In a pallet lift, a rocking shaft raises the load through a roller and passes its motion to a second shaft through a rod; this part joins all three. Measured from the shaft's axis, the roller's M16 × 1.5 stud, with 19 mm of thread, sits at 36 mm on the outer side, and the rod's pin, M12 with 18 mm of thread, at 70 mm on the inner side. The shaft ends in a square 27.88 across its flats, 37 over its corners and 20 long, and swings 56° either way from the position where the roller is level with the axis. There the rod, which runs level, must have its full lever. The roller carries up to 4 kN, the rod 3.2 kN and the square about 300 N·m, in both directions and without rattle. Yearly need: 400.

Both arms lie in one plane, so the part is a flat plate: C45, 20 mm thick, laser-cut, then broached and tapped. The thickness comes from the threads, since it takes the 19 mm stud and the 18 mm pin at full length.

The rod's arm stands at 90° to the roller's. Its lever is then the full 70 mm when the roller is level, and still 39 mm at 56°.

The 28 mm broached square slips over the 27.88 shaft end. An M6 set screw from the side opposite the roller presses the shaft onto one flat. Its force of about 6 kN, at most 12 mm off the axis, holds some 70 N·m, so with the screw alone a reversing 300 N·m would knock through the 0.12 play. The square is therefore degreased and also set in a high-strength retaining compound that fills gaps up to 0.25 mm; the screw holds the part still while it cures. On four faces of 24 × 20, 14 mm from the axis, 300 N·m asks 11 MPa of it in shear, and such compounds hold about 25 MPa on steel. The part then comes off only with heat, at about 250 °C. At 300 N·m the loaded halves of the flats see about 50 MPa, if it is spread evenly.

The hub is 60 across, which leaves over 10 mm outside the square's corners. Both arms taper to 17 mm radius ends. At the hub's edge the rod's arm bends with 3.2 kN × 40 mm on a 50 × 20 section: 15 MPa.

The part in FreeCAD (millimetres):

```python
"""Bell crank."""

import math
import FreeCAD as App
import Part
from FreeCAD import Vector

THROW = 36
LEVER = 70
SQUARE = 28
SQUARE_R = 1.5
CRANK_T = 20
CRANK_HUB = 60
SIDES = (-1, 1)
UP = Vector(0, 0, 1)
RIGHT = Vector(1, 0, 0)


def arm(spot, small):
    """The hub and a small round end at the spot, joined by tangent sides."""
    hub = CRANK_HUB / 2
    lean = math.degrees(math.acos((hub - small) / spot.Length))
    way = Vector(spot).normalize()
    left, right = (App.Rotation(UP, k * lean).multVec(way) for k in SIDES)
    outline = Part.Wire([
        Part.Arc(left * hub, way * -hub, right * hub).toShape(),
        Part.LineSegment(right * hub, spot + right * small).toShape(),
        Part.Arc(spot + right * small, spot + way * small, spot + left * small).toShape(),
        Part.LineSegment(spot + left * small, left * hub).toShape(),
    ])
    return Part.Face(outline).extrude(UP * CRANK_T)


lever = True

body = arm(Vector(-THROW, 0, 0), 17)
if lever:
    body = body.fuse(arm(Vector(0, LEVER, 0), 17)).removeSplitter()

square = Part.makeBox(SQUARE, SQUARE, CRANK_T, Vector(-SQUARE / 2, -SQUARE / 2, 0))
corners = [e for e in square.Edges if e.BoundBox.ZLength > CRANK_T / 2]
body = body.cut(square.makeFillet(SQUARE_R, corners))  # set on the shaft in retaining compound

body = body.cut(Part.makeCylinder(16 / 2, CRANK_T, Vector(-THROW, 0, 0)))  # M16 x 1.5
# from the hub's centre out past its rim
body = body.cut(Part.makeCylinder(6 / 2, CRANK_HUB / 2 + 1, Vector(0, 0, CRANK_T / 2), RIGHT))
if lever:
    body = body.cut(Part.makeCylinder(12 / 2, CRANK_T, Vector(0, LEVER, 0)))

result = body
Part.show(result)
```
